- Graduated edge of a microscope's rotating stage. Heights count from the bracket face on which the stage turns, radii from the optical axis.
- Stage disc: 55 mm radius, 2.5 mm thick from height 0. The rim is fixed round it for good.
- An index line on the bracket starts at radius 58.5. The angle is read against it from above, in steps of 5 degrees.
- A 2 mm locking pin on the sliding plate comes down at radius 57.3 and 206.5 degrees, with its tip at height 0.8. It must hold the plate fore and aft with up to 14 N.
- The sliding plate passes over at height 2.54. Screw heads may come in to radius 59.3.
- Meets immersion oil and is wiped with 70% ethanol.
- Needed: 300 a year.

Ethanol decides the material. Nickel silver stays bright without lacquer, so there is no coating to lift. Engraved lines survive the wiping too.

The rim is turned as a ring with a 55.03 mm inner radius, which leaves 0.03 mm for adhesive on the disc. It reaches out to 58.5 mm, exactly where the index line begins, and stays 0.8 mm clear of the screw heads.

Its upper face falls from 2.5 mm at the disc to 0.8 mm at the edge. The 72 lines on this slope can be seen from above, and run out close to the index. The underside is 0.1 mm up, so that the rim does not rub on the bracket.

For the locking pin there is a notch 2.2 mm wide, open to the outside, with 0.1 mm clearance each side. It leaves 1.2 mm of metal towards the disc and falls between two graduation lines.

CAD program (CadQuery, mm):

```python
"""Stage rim."""

from math import atan2, degrees, hypot
import cadquery as cq

TICK = 0.2  # depth of engraved ticks
DISC_R = 55
DISC_T = 2.5
RIM_R = 58.5
RIM_TICKS = 72
LOCK_AT = (-51.3, -25.6)
LOCK_PIN = 2

RIM_LAND, RIM_EDGE = DISC_R + 0.4, 0.8


def rim_line(f):
    """A point on the bevel at y = 0, from the land (0) to the edge (1)."""
    return cq.Vector(RIM_LAND + (RIM_R - RIM_LAND) * f, 0, DISC_T + (RIM_EDGE - DISC_T) * f)


def ticks():
    """Vee grooves along the bevel, all around the rim."""
    start, end = rim_line(0.2), rim_line(1.1)
    corners = [(0, 0, -TICK), (0, 2 * TICK, TICK), (0, -2 * TICK, TICK)]
    vee = cq.Wire.makePolygon([start + cq.Vector(*c) for c in corners], close=True)
    groove = cq.Solid.extrudeLinear(cq.Face.makeFromWires(vee), end - start)
    return cq.Workplane().newObject(
        [groove.rotate(cq.Vector(0, 0, 0), cq.Vector(0, 0, 1), 360 * k / RIM_TICKS) for k in range(RIM_TICKS)]
    )


rim = (
    cq.Workplane("XZ")
    .polyline([
        (DISC_R + 0.03, 0.1),
        (RIM_R, 0.1),
        (RIM_R, RIM_EDGE),
        (RIM_LAND, DISC_T),
        (DISC_R + 0.03, DISC_T),
    ])
    .close()
    .revolve(360, (0, 0, 0), (0, 1, 0))
    .cut(ticks())
)

lock_slot = (
    cq.Workplane("XY")
    .pushPoints([(LOCK_AT[0] * 1.05, LOCK_AT[1] * 1.05)])
    .slot2D(
        2 * 0.05 * hypot(*LOCK_AT) + LOCK_PIN + 0.2,
        LOCK_PIN + 0.2,
        degrees(atan2(LOCK_AT[1], LOCK_AT[0])),
    )
    .extrude(DISC_T)
)

result = rim.cut(lock_slot)
```
